A carrier swings a few degrees to either side on two short pivots; design the pin for them.

Measure from the inner face of the fixed plate. That plate fills 0 to 10 mm and has a reamed 20 mm hole. After a 4 mm gap with a bush flange and shims comes the swinging web, from 14 to 29 mm, with a plastic bush of 20 mm bore along its whole thickness. A 2 mm shim pack ends the stack at 31 mm.

The web loads the pin with up to 3 kN across, in the middle of the bush. End thrust passes from face to face and not through the pin. It moves slowly, without grease, in damp air with silage acid. Service staff must get it out with hand tools, from either end. We need 3,000 a year.

Rust would wear a dry plastic bush, so the pin is stainless steel 303, which also turns well. It is ground to 19.96 mm, which leaves 0.04 mm in a 20 mm bore.

The load acts 11.5 mm from the plate's face: 3 kN × 11.5 mm = 35 N m, or 44 MPa in the pin. The bush sees 3,000/(20 × 15) = 10 MPa.

No thrust reaches the pin, so it only has to be kept from wandering. A groove near each end, 19 mm across and 1.3 mm wide, takes a standard 1.2 mm circlip. With either ring off, the pin drives out the other way. Both grooves lie outside the loaded length, where they don't weaken it.

Their inner edges are 31.8 mm apart, 0.8 mm more than the stack, so the rings snap in without force. Behind each groove 4 mm of metal backs the ring. That makes the pin 42.4 mm long, with 1 mm chamfers to lead it through the bush.

The model, in build123d:

```python
"""Tilt pin, along z. Its middle is at z = 0, which lies 15.5 mm from the fixed plate's inner face, toward the web."""

from build123d import *

PLATE = 10
HEAVY = 15
WEB_Y = 257
LINK_X = 54
LIFT_X = 73
LIFT_END = 243
PIN_D = 20
PIN_PLAY = 0.04
PIN_FLOAT = 0.4
PIN_END = 4
PIN_GROOVE = (19, 1.3)  # DIN 471 20 x 1.2
SHIM = (PIN_D, 28, 2)  # a pack at each bush flange and under one circlip of each pin, made up from 0 to 4 thick as the weldments need
TOWER_PIN, LIFT_PIN, TILT_PIN = (stack + SHIM[2] for stack in (2 * (LINK_X + HEAVY), 2 * (LIFT_X + PLATE), WEB_Y + HEAVY - LIFT_END))
SIDES = (-1, 1)
grip = TILT_PIN

radius, end = (PIN_D - PIN_PLAY) / 2, grip / 2 + PIN_FLOAT + PIN_GROOVE[1] + PIN_END
with BuildPart() as pin:
    Cylinder(radius, 2 * end)
    chamfer(pin.edges().filter_by(GeomType.CIRCLE), 1)
    for s in SIDES:
        with Locations((0, 0, s * (grip / 2 + PIN_FLOAT + PIN_GROOVE[1] / 2))):
            Cylinder(PIN_D, PIN_GROOVE[1], mode=Mode.SUBTRACT)
            Cylinder(PIN_GROOVE[0] / 2, PIN_GROOVE[1])

result = pin.part
```
